Job: keep dust and splashes (IP54) out of the hole where a round metal boss passes through the curved wall of a tool housing. 1,000 are needed a year.

All sizes in mm, from the boss's axis; z = 0 is the boss's outer face and the housing lies at minus z.

- The boss is 60.0 across, and the hole in the housing 60.4.
- A flat metal ring closes the room at z = -2. It is bolted down to a fixed height.
- A plastic trim ring surrounds the room, 66.6 across at z = -2 and 67.1 at z = -24.
- The housing's surface is flat at z = -4.5 for 8.5 either side of the axis, then falls away at R31 about z = -35.5.
- Nothing moves once assembled. Some oil mist is possible.

Two leaks need closing: between seal and housing, and between seal and boss. One moulded NBR ring does both, and NBR stands the oil mist.

The end on the housing copies its curve, but the free ring is 0.3 mm plus a tenth higher than its room. Over the flat it is 3.05 mm in a room of 2.5, and at the sides about 16.6 in 14.8. The tall parts thus get more squeeze in millimetres, so that they press too.

A lip at the outer end is 59 mm across on the 60 mm boss, 0.5 mm tight a side and 1.2 high. Below it the bore opens to 61, and the outside is 66.4. Rubber does not shrink in volume, so the tall sides need this room to bulge.

Over the flat the lip would take up more than that room: with a plain outside the free ring has 9.8 mm² of section there and the room only 8.3, so the metal ring could not be bolted down to its height. The outside therefore steps in to 64 across over the top 2 mm, all round. That takes off 2.4 mm² and leaves the room about 90% full. The step also frees the lip from the trim ring, so it presses on the boss by its own stretch, 1 mm in 59, and by the squeeze from above. The clamping force there still has to be tried.

The part in build123d (millimetres):

```python
"""Saddle seal. Its end bears on the shell and its lip on the boss."""

import functools
import math
from build123d import *

LOBE_R = 33
CORNER, CORNER_R = (-45.5, 8.5), 31
SHOULDER, SHOULDER_R = (-22, 30.5), 12.5
FLANK_R, CREASE_R = 107, 27
SHELL_Z = 78.5
GASKET_Z = 228.5
SOFT_SHOULDER, SOFT_SHOULDER_R, SOFT_CREASE_R = (-28, 17.5), 25, 45  # only for fade, which is 0 here
COUPLING_X, COUPLING_Z, COUPLING_D = -81, 153, 71
ACCENT_T = 2
SADDLE_WALL = 2.2
BOSS_D, SADDLE_SQUEEZE, SADDLE_LIP = 60, (0.3, 1.1), (59, 1.2)  # the seal is so much and so many times higher than its room
SADDLE_STEP = (64, 2)  # the outside behind the lip, and its height: room for the rubber over the flat


def section(*points):
    """The half section of a round piece. A third number is the radius of the arc that leads to its point, + if the arc turns left."""
    with BuildSketch(Plane.XZ) as half:
        with BuildLine():
            for a, b in zip(points, points[1:] + points[:1]):
                if len(b) > 2:
                    RadiusArc((a[0] / 2, a[1]), (b[0] / 2, b[1]), -b[2])
                else:
                    Line((a[0] / 2, a[1]), (b[0] / 2, b[1]))
        make_face()
    return half.sketch


def layer(shape, z0, z1, mode=Mode.ADD):
    """Adds or cuts a flat shape between two heights."""
    extrude(shape.moved(Location((0, 0, z0))), amount=z1 - z0, dir=(0, 0, 1), mode=mode)


def bridge(a, ra, b, rb, radius):
    """The centre of the arc that touches two circles: round both, or in the hollow between them if its radius is negative."""
    da, db, span = abs(radius - ra), abs(radius - rb), (b - a).length
    along, way = (da**2 - db**2 + span**2) / (2 * span), (b - a) / span
    return a + way * along + Vector(way.Y, -way.X) * math.copysign(math.sqrt(da**2 - along**2), radius)


@functools.cache
def outline(inset=0.0, fade=0.0):
    """The housing's section, so far inside its skin. fade softens its shape, and stays 0 for this seal."""
    corner, lobe = Vector(CORNER), Vector(0, 0)
    shoulder = Vector(SHOULDER) * (1 - fade) + Vector(SOFT_SHOULDER) * fade
    shoulder_r = SHOULDER_R * (1 - fade) + SOFT_SHOULDER_R * fade
    crease_r = CREASE_R * (1 - fade) + SOFT_CREASE_R * fade
    arcs = [(corner, CORNER_R), (bridge(corner, CORNER_R, shoulder, shoulder_r, FLANK_R), FLANK_R), (shoulder, shoulder_r),
            (bridge(shoulder, shoulder_r, lobe, LOBE_R, -crease_r), -crease_r), (lobe, LOBE_R)]
    normals = [Vector(-1, 0), *((b - a) / (ra - rb) for (a, ra), (b, rb) in zip(arcs, arcs[1:])), Vector(1, 0)]
    rim = [[c + n.normalized() * (r - inset) for n in (m, m + k, k)] for (c, r), m, k in zip(arcs, normals, normals[1:])]
    flip = lambda p: Vector(p.X, -p.Y)
    with BuildSketch() as shape:
        with BuildLine():
            Line(flip(rim[0][0]), rim[0][0])
            for points in rim[:-1]:
                ThreePointArc(*points)
            ThreePointArc(rim[-1][0], rim[-1][2], flip(rim[-1][0]))
            for points in rim[-2::-1]:
                ThreePointArc(*map(flip, points[::-1]))
        make_face()
    return shape.sketch


COUPLING = Plane(origin=(COUPLING_X, 0, COUPLING_Z), x_dir=(0, 1, 0), z_dir=(-1, 0, 0)).location


def shell_from_coupling(sunk=0.0, stretch=1):
    """The housing as a solid, with z = 0 at the boss's outer face; sunk and stretched away from the flat metal ring, it shapes a seal that is still free."""
    with BuildPart() as body:
        layer(outline(), SHELL_Z, GASKET_Z)
    shell = body.part.moved(COUPLING.inverse())
    if stretch == 1:
        return shell
    return shell.transform_geometry(Matrix([[1, 0, 0, 0], [0, 1, 0, 0], [0, 0, stretch, (stretch - 1) * ACCENT_T - sunk], [0, 0, 0, 1]]))


(lip, high), (step, deep), bore, outside = SADDLE_LIP, SADDLE_STEP, BOSS_D + 1, COUPLING_D - 2 * SADDLE_WALL - 0.2
with BuildPart() as seal:
    revolve(section((lip, -ACCENT_T), (lip, -ACCENT_T - high), (bore, -ACCENT_T - high - 0.8), (bore, -25), (outside, -25),
                    (outside, -ACCENT_T - deep), (step, -ACCENT_T - deep), (step, -ACCENT_T)))
    add(shell_from_coupling(*SADDLE_SQUEEZE), mode=Mode.SUBTRACT)

result = seal.part
```
